- Inner half of a drone's folding arm, between hub and hinge.
- Datum: the tube's inner end, x outward along its axis, z up; mm.
- The hub's socket is eight-sided, 35.2 across flats with level flats, and holds the tube from x = 0 to 104. Upright M4 bolts cross it at x = 34 and 74, with their nuts below.
- The hinge's socket has the same section and holds it from x = 198 to 254, where the tube ends against a floor. Fixings of 3.2 mm enter from above, below and both sides at x = 210 and 242.
- Two power wires and a signal pair run through it, past the bolts.
- Worst load: 117 N upward at x = 636.
- Outdoors, with spray mist and crop chemicals.
- 18,000 a year.

The sockets fix the outside, so wall and material are what remain to choose. A constant eight-sided section is an extrusion; 6061-T6 suits it, anodised against the chemicals.

With a 1.5 mm wall, the section keeps about 1,110 mm³ at the outer bolt's holes. Taking no help from the hub beyond that bolt, 117 N x 562 mm gives 59 MPa, against a yield of about 275. That leaves room for the stress at the holes' edges and for fatigue.

A bolt through a hollow tube would crush it. The lower wall is therefore drilled 6.5 mm for a spacer sleeve, while the upper wall has only 4.2 mm. The sleeve bears on the upper wall from inside, and the bolt clamps that wall alone to the hub. Beside the sleeve, nearly 13 mm stay free for the wires.

The piece is sawn to 254 mm and drilled in a jig, with 3.3 mm holes for the hinge's eight fixings.

The part in CadQuery (millimetres):

```python
"""Inner tube. It begins at x = 0, at the floor of its socket in the hub."""

from math import radians, tan
import cadquery as cq

ARM_BOLTS = (100, 140)
BOLT_SLEEVE_HOLE = 6.5
INNER_AF, INNER_WALL, INNER_CORNER = 35, 1.5, 4
INNER_FROM, INNER_TO = 66, 320
TUBE_PLAY = 0.2
PIVOT_X = 330
HINGE_RIVETS = (-54, -22)
RIVET_HOLE = 3.3


def octagon(flats, corner):
    """An octagonal bar along x, flat side up, with its corners rounded."""
    a = flats / 2
    b = a * tan(radians(22.5))
    return (
        cq.Workplane("YZ")
        .polyline([(a, -b), (a, b), (b, a), (-b, a), (-a, b), (-a, -b), (-b, -a), (b, -a)])
        .close()
        .extrude(INNER_TO - INNER_FROM)
        .edges("|X")
        .fillet(corner)
    )


bolts = [(x - INNER_FROM, 0) for x in ARM_BOLTS]
rivets = [(PIVOT_X + x - INNER_FROM, 0) for x in HINGE_RIVETS]

tube = octagon(INNER_AF, INNER_CORNER).cut(
    octagon(INNER_AF - 2 * INNER_WALL, INNER_CORNER - INNER_WALL)
)
tube = tube.cut(
    cq.Workplane("XY").pushPoints(bolts).circle((4 + TUBE_PLAY) / 2).extrude(INNER_AF, both=True)
)
tube = tube.cut(
    cq.Workplane("XY").pushPoints(bolts).circle(BOLT_SLEEVE_HOLE / 2).extrude(-INNER_AF)
)
for plane in ("XZ", "XY"):
    tube = tube.cut(
        cq.Workplane(plane).pushPoints(rivets).circle(RIVET_HOLE / 2).extrude(INNER_AF, both=True)
    )

result = tube
```
